This hood covers the upper left front of a bench instrument, lets cooling air in and must come off without tools to bare three screws beneath it. With x from the cabinet's left side, y back from its face and z up from the bench, it meets an arm cover below at z 355, a front panel at x 265, the lid's top at z 465 and, behind, a 15 mm high cover that starts at y 44 between x 16 and 178; a 35 mm heated line rises at x 78, y 52. It rests on a galvanised steel bulkhead at y 25 with 4.5 mm holes at x 13 and 215, z 440, and must clear two 14 mm wide lugs in front of that bulkhead at x 13 and 200, up to z 370; 300 a year, in room air near warm parts.

Tool-free removal decides the fixing. Two 4 mm pins in rear bosses enter the bulkhead's holes and carry the weight, and two 10 mm magnets hold the hood against the steel.

Flame-retardant ABS is moulded with 3 mm walls and 1° of draft toward the front. The raised middle, x 16 to 178, bows forward by 11 mm, rises to z 480 and runs back over the lid to meet the rear cover. Its lower edge over the lid leans 3°, so that the mould halves can shut along it. Part of a 40 mm hole at the rear edge gives the line 2.5 mm all round, and notches clear the lugs.

One hundred vent holes, from 3.5 mm at the top to 6.5 mm at the bottom, give about 20 cm² for air. They point along the mould's pull, so plain pins form them. A shallow recess lies under the vents.

The part in CadQuery (millimetres):

```python
"""Hood."""

import math
import cadquery as cq


def polar(centre, radius, angle):
    return centre[0] + radius * math.cos(math.radians(angle)), centre[1] + radius * math.sin(math.radians(angle))


HEIGHT = 465
FACE_D = 25  # depth of the front covers; the bulkhead stands behind them
WALL, DRAFT, LOW_DRAFT, EDGE_R = 3, 1, 0.6, 4
INSIDE_R, ROOT_R = WALL / 2, 0.8  # where walls meet, and at the roots of bosses and low steps
SHUT_OFF = 3
SEAM_X = 264
HIGH_SEAM = 355
SEAM = 1
HOOD_X0, HOOD_X1, HOOD_TOP, HOOD_BACK, HOOD_END, BOW, BOW_STEP = 16, 178, 480, 44, 80, 11, 2
HOOD_MID = (HOOD_X0 + HOOD_X1) / 2
BOW_R = ((HOOD_X1 - HOOD_MID) ** 2 + (BOW - BOW_STEP) ** 2) / (2 * (BOW - BOW_STEP))
BADGE_Z, BADGE_SIZE, BADGE_DEEP = 367, (95, 14), 0.5  # the recess under the hood's vents
VENT_PITCH, VENT_ROW, VENT_SMALL, VENT_LARGE = 12, 11.7, 3.5, 6.5
HOOD_ROWS, HOOD_HOLES, HOOD_VENT_Z = 8, 13, 388
EAR_W = 14
PIVOT = (78, -48)
ARM_IN = 60
REACH = 40
SEAL_ANGLE = 90
SEAL = polar(PIVOT, ARM_IN + REACH, SEAL_ANGLE)
LINE_D = 35
HOOD_PINS, HOOD_MAGNETS = [(13, 440), (215, 440)], [(195, 385), (215, 410)]
HOUSING_EARS = [(x, HIGH_SEAM + 8) for x in (13, 200)]
HOOD_BOTTOM = HIGH_SEAM + SEAM / 2


def lean(length, draft=DRAFT):
    return length * math.tan(math.radians(draft))


def drafted(x0, x1, z0, z1, radius=0):
    """A drafted block from its outline at the hood's rear edge to before the bow."""
    length = HOOD_BACK + BOW + 2
    ends = []
    for inset in (0, lean(length)):
        end = cq.Sketch().rect(x1 - x0 - 2 * inset, z1 - z0 - 2 * inset)
        if radius:
            end = end.vertices().fillet(radius - inset)
        ends.append(end)
    return (
        cq.Workplane("XZ", origin=((x0 + x1) / 2, HOOD_BACK, (z0 + z1) / 2))
        .placeSketch(ends[0], ends[1].moved(cq.Location(cq.Vector(0, 0, length))))
        .loft()
    )


def bow(inset):
    """The round of the bow, as a tall solid."""
    return cq.Workplane("XY").center(HOOD_MID, BOW_R - BOW).circle(BOW_R - inset).extrude(HOOD_TOP + 10)


def round_room(room):
    """Rounds the corners of what a core hollows out, but for those of its open side."""
    # the flat face runs smoothly into the cabinet's round corner at x = 2 * EDGE_R
    return (
        room.edges("not(>Y)")
        .filter(lambda e: abs(e.Center().x - 2 * EDGE_R) > 0.01)
        .fillet(INSIDE_R)
    )


def rear_bosses(body, points, d, pilot):
    """Drafted bosses from a cover's face back to the bulkhead, with a radius at the root, cored down to the wall."""
    length = FACE_D - WALL
    root = d / 2 + lean(length, LOW_DRAFT)
    foot = root + ROOT_R + 0.1
    boss = (
        cq.Workplane("XY")
        .polyline([(0, 0), (d / 2, 0), (root, -length), (foot, -length), (foot, -length - WALL / 3), (0, -length - WALL / 3)])
        .close()
        .revolve(360, (0, 0, 0), (0, 1, 0))
        .edges("%CIRCLE")
        .edges(cq.selectors.RadiusNthSelector(1))
        .fillet(ROOT_R)
    )
    core = (
        cq.Workplane("XY")
        .polyline([(0, 0), (pilot / 2, 0), (pilot / 2 - lean(length, LOW_DRAFT), -length), (0, -length)])
        .close()
        .revolve(360, (0, 0, 0), (0, 1, 0))
    )
    for x, z in points:
        body = body.union(boss.translate((x, FACE_D, z))).cut(core.translate((x, FACE_D, z)))
    return body


def holes(points, d, depth):
    """Plain holes that run in from the bulkhead."""
    return cq.Workplane("XZ", origin=(0, FACE_D, 0)).pushPoints(points).circle(d / 2).extrude(depth)


def vent_size(row, rows):
    """Vent holes shrink from row to row, in steps of half a millimetre."""
    return round(2 * (VENT_LARGE - (VENT_LARGE - VENT_SMALL) * row / (rows - 1))) / 2


# The cabinet's face seen from above: round at the cabinet's corner, stepped out and bowed under the hood
face_plan = (
    cq.Workplane("XY")
    .moveTo(0, HOOD_END)
    .lineTo(0, 2 * EDGE_R)
    .tangentArcPoint((2 * EDGE_R, 0), relative=False)
    .lineTo(HOOD_X0 - ROOT_R, 0)
    .tangentArcPoint((HOOD_X0, -ROOT_R), relative=False)
    .lineTo(HOOD_X0, -BOW_STEP)
    .threePointArc((HOOD_MID, -BOW), (HOOD_X1, -BOW_STEP))
    .lineTo(HOOD_X1, -ROOT_R)
    .tangentArcPoint((HOOD_X1 + ROOT_R, 0), relative=False)
    .lineTo(SEAM_X + 10, 0)
    .lineTo(SEAM_X + 10, HOOD_END)
    .close()
    .extrude(HOOD_TOP + 10)
)
recess = (
    cq.Workplane("XZ")
    .center(HOOD_MID, BADGE_Z)
    .rect(*BADGE_SIZE)
    .extrude(BOW + 1)
    .edges("|Y")
    .fillet(1)
    .cut(bow(BADGE_DEEP))
)
hood = (
    drafted(0, SEAM_X, HOOD_BOTTOM, HEIGHT, 2)
    .union(drafted(HOOD_X0, HOOD_X1, HEIGHT - 20, HOOD_TOP, 2))
    .intersect(face_plan)
    .cut(recess)
)

# The room behind the flat face and the room behind the bow
flat_plan = (
    cq.Workplane("XY")
    .moveTo(WALL, HOOD_END)
    .lineTo(WALL, 2 * EDGE_R)
    .tangentArcPoint((2 * EDGE_R, WALL), relative=False)
    .lineTo(SEAM_X + 10, WALL)
    .lineTo(SEAM_X + 10, HOOD_END)
    .close()
    .extrude(HOOD_TOP + 10)
)
low_room = round_room(drafted(WALL, SEAM_X - WALL, HOOD_BOTTOM + WALL, HEIGHT - WALL).intersect(flat_plan))
high_room = round_room(
    drafted(HOOD_X0 + WALL, HOOD_X1 - WALL, HOOD_BOTTOM + WALL, HOOD_TOP - WALL).intersect(bow(WALL))
)

# where the hood's cap runs on over the lid
over_lid = (
    cq.Workplane("YZ", origin=(-10, 0, 0))
    .polyline([
        (FACE_D, HIGH_SEAM - 10),
        (HOOD_END, HIGH_SEAM - 10),
        (HOOD_END, HEIGHT + 0.2 + lean(HOOD_END - FACE_D, SHUT_OFF)),
        (FACE_D, HEIGHT + 0.2),
    ])
    .close()
    .extrude(SEAM_X + 20)
)
hood = hood.cut(low_room).cut(high_room).cut(over_lid)

# The transfer line's hole, of which the hood has only the front 12 mm, and the notches for the arm housing's ears
line_hole = cq.Workplane("XY", origin=(*SEAL, HOOD_TOP - 2 * WALL)).circle((LINE_D + 5) / 2).extrude(50)
hood = hood.cut(line_hole)
ear_half, ear_deep = (EAR_W + 3) / 2, 2 * WALL + 1
ear_tip = ear_half - lean(ear_deep, 5)
for x, _ in HOUSING_EARS:
    notch = (
        cq.Workplane("XY", origin=(x, FACE_D, HIGH_SEAM + WALL + 2))
        .polyline([(-ear_half, 0), (-ear_tip, -ear_deep), (ear_tip, -ear_deep), (ear_half, 0)])
        .close()
        .extrude(-50)
    )
    hood = hood.cut(notch)

hood = rear_bosses(hood, HOOD_PINS, 9, 3.6).cut(holes(HOOD_PINS, 4.2, 8))
hood = rear_bosses(hood, HOOD_MAGNETS, 14, 8).cut(holes(HOOD_MAGNETS, 10.1, 3))

for row in range(HOOD_ROWS):
    vents = (
        cq.Workplane("XZ", origin=(HOOD_MID, -BOW - 1, HOOD_VENT_Z + row * VENT_ROW))
        .rarray(VENT_PITCH, 1, HOOD_HOLES - row % 2, 1)
        .circle(vent_size(row, HOOD_ROWS) / 2)
        .extrude(-(BOW + 8))
    )
    hood = hood.cut(vents)

result = hood
```
